- Holds a lens foot on a sliding plate: 1/4-20 UNC, standing 4.5 mm above the plate's pads as ISO 1222 allows.
- Datum: underside of the plate's web. The web is 4 mm thick, and the pads stand 0.2 mm above it.
- The web has a slot 4.8 mm wide, with a tapped 1/4-20 hole at one end. The screw goes in by that hole, then must slide along the slot and not fall out.
- Below the web there is 5 mm of height down to the clamp's floor, which the screw may not touch.
- Worst pull: 630 N, from a heavy lens hanging sideways.
- Photographers tighten it in the field, without a special tool.
- Rain and sweat; 1,500 a year.

A waist keeps the screw captive. At 4.5 mm it runs in the 4.8 mm slot, while the 6.35 mm thread can leave only through the tapped hole. The waist is 4.5 mm long, longer than the web is thick, so the loose screw slides and turns freely. It is the weakest section: 630 / 15.9 = 40 MPa.

The shank is 8.7 mm long in all: 4 mm of web, 0.2 mm of pad and the 4.5 mm that the standard allows.

The head is 11 mm across, to bridge the slot with metal on both sides. At 4.2 mm high it stays 0.8 mm off the clamp's floor. A slot 2.5 mm wide and 2 mm deep takes a coin.

Stainless 303 stands the weather and cuts cleanly. The screw is turned and threaded from bar, the coin slot is milled, and the piece is tumbled and passivated.

The model, in FreeCAD:

```python
"""Camera screw. z = 0 under the head; 1/4-20 UNC beyond the waist."""

import FreeCAD as App
import Part
from FreeCAD import Vector

INCH = 25.4
CAMERA_D = INCH / 4
CAMERA_PROUD = 4.5
EDGE = 0.4
THREAD_LEAD = 0.8
PLATE_H = 9
POCKET_DEPTH = 5
PAD_T = 1
PAD_SUNK = 0.8
SCREW_HEAD_D, SCREW_HEAD_T, WAIST_D, WAIST_L, COIN_W, COIN_DEPTH = 11, 4.2, 4.5, 4.5, 2.5, 2
SCREW_L = PLATE_H - POCKET_DEPTH + PAD_T - PAD_SUNK + CAMERA_PROUD

head_edge = Part.makeCone(
    SCREW_HEAD_D / 2 - EDGE, SCREW_HEAD_D / 2, EDGE, Vector(0, 0, -SCREW_HEAD_T)
)
head = Part.makeCylinder(
    SCREW_HEAD_D / 2, SCREW_HEAD_T - EDGE, Vector(0, 0, EDGE - SCREW_HEAD_T)
)
waist = Part.makeCylinder(WAIST_D / 2, WAIST_L)
thread = Part.makeCylinder(
    CAMERA_D / 2, SCREW_L - WAIST_L - THREAD_LEAD, Vector(0, 0, WAIST_L)
)
thread_lead = Part.makeCone(
    CAMERA_D / 2, CAMERA_D / 2 - THREAD_LEAD, THREAD_LEAD, Vector(0, 0, SCREW_L - THREAD_LEAD)
)
coin_slot = Part.makeBox(
    2 * SCREW_HEAD_D, COIN_W, COIN_DEPTH, Vector(-SCREW_HEAD_D, -COIN_W / 2, -SCREW_HEAD_T)
)

screw = head.multiFuse([head_edge, waist, thread, thread_lead]).removeSplitter()
screw = screw.cut(coin_slot)

result = screw
Part.show(result)
```
